- Carries the shoulder joint of a brick-built toy robot, and turns the building direction from upward to sideways.
- Datum: middle of the underside of its 1 × 2 stud footprint, x along the two studs, z up.
- Below: two studs at x = ±4 mm, 4.86 mm across and 1.6 mm high.
- Above: a 1 × 2 plate sits at z = 3.2 mm and needs two such studs. It reaches to y = -3.9 mm.
- In front: a 2 × 2 brick with the shoulder's ball seats against the plane y = -5.6 mm, on studs at x = ±4, z = 4 and 12 mm.
- Loads at the ball, which is 16 mm to one side along x, 5.6 mm in front of that plane and at z = 8 mm: 0.055 N m when the arm is turned, and 30 N along x when it is snapped on.
- Indoor toy, taken apart and rebuilt often.
- 100,000 a year.

Two stud directions in one piece call for a plate with an upright leaf. I mould it in ABS, which gives studs their grip. The plate is an ordinary 15.8 × 7.8 × 3.2 mm one, with a post underneath that presses on both studs.

The leaf is 15.8 mm wide and 1.6 mm thick at the plate. Turning the arm bends it with 55 / (15.8 × 1.6² / 6) = 8 MPa. Snapping the arm on twists it with 30 × 6.4 = 192 N mm, or about 15 MPa. ABS carries both.

The leaf's inner side leans away from the plate above, so that it leaves the mould; it is 1.43 mm thick at the top and stays clear of that plate. A slide forms the outer face with its four studs. The gate lies in a 0.5 mm deep pocket under the post, so its mark can't hold the bracket off the piece below.

The part in CadQuery (millimetres):

```python
"""Rising bracket."""

import math
import cadquery as cq

U = 8  # pitch of studs and holes
PLAY = 0.1  # each side of a brick stands this far inside the grid
PLATE = 3.2
GRIP = 4.8  # the circle that walls and tubes leave for a stud
TIGHT = 0.06  # studs and axles are this much larger than their seats; the system needs moulds that hold these sizes to 0.02
STUD_D, STUD_H = GRIP + TIGHT, 1.6
LEAD = 0.3  # lead-in chamfer
ROOF = 1.1
POCKET_D, POCKET_H = 2.2, 0.5  # a piece that is gated underneath has a pocket there for the gate's mark
DRAFT = 0.6
LEAN = math.tan(math.radians(DRAFT))
BRACKET_T = 1.6


def row(n):
    return [(i - (n - 1) / 2) * U for i in range(n)]


def size(n):
    return n * U - 2 * PLAY


def turned(profile):
    """A profile of (radius, height) points turned about z."""
    return cq.Workplane("XZ").polyline(profile).close().revolve(360, (0, 0, 0), (0, 1, 0))


def post(d, free, root):
    """A boss that is d across at its free end."""
    return turned([(0, free), (d / 2, free), (d / 2 + LEAN * abs(root - free), root), (0, root)])


def stud():
    r, top = STUD_D / 2, STUD_D / 2 - LEAN * STUD_H
    return turned([(0, 0), (r, 0), (top, STUD_H - LEAD), (top - LEAD, STUD_H), (0, STUD_H)])


def room(depth):
    """The hollow under 2 x 1 studs, with the post that grips them."""
    hollow = cq.Workplane("XY").rect(U + GRIP, GRIP).extrude(depth, taper=DRAFT)
    return hollow.cut(post(U - GRIP, PLAY, depth))


def bracket():
    """A 1 x 2 plate with a 2 x 2 leaf that rises from it."""
    face = -U / 2 - BRACKET_T
    tip = 2 * U - PLAY
    piece = cq.Workplane("XY").rect(size(2), size(1)).extrude(PLATE, taper=DRAFT).cut(room(PLATE - ROOF))
    leaf = (
        cq.Workplane("YZ")
        .polyline([
            (face, 0), (2 * PLAY - U / 2, 0), (2 * PLAY - U / 2, PLATE), (-U / 2, PLATE),
            (-U / 2 - 2 * U * LEAN, tip), (face, tip),
        ])
        .close()
        .extrude(size(2) / 2, both=True)
    )
    piece = piece.union(leaf)

    upright = stud()
    sideways = upright.rotate((0, 0, 0), (1, 0, 0), 90)
    for x in row(2):
        piece = piece.union(upright.translate((x, 0, PLATE)))
        for z in (U / 2, 1.5 * U):
            piece = piece.union(sideways.translate((x, face, z)))
    return piece


pocket = turned([(0, 0), (POCKET_D / 2, 0), (POCKET_D / 2 - PLAY, POCKET_H), (0, POCKET_H)])

result = bracket().cut(pocket)
```
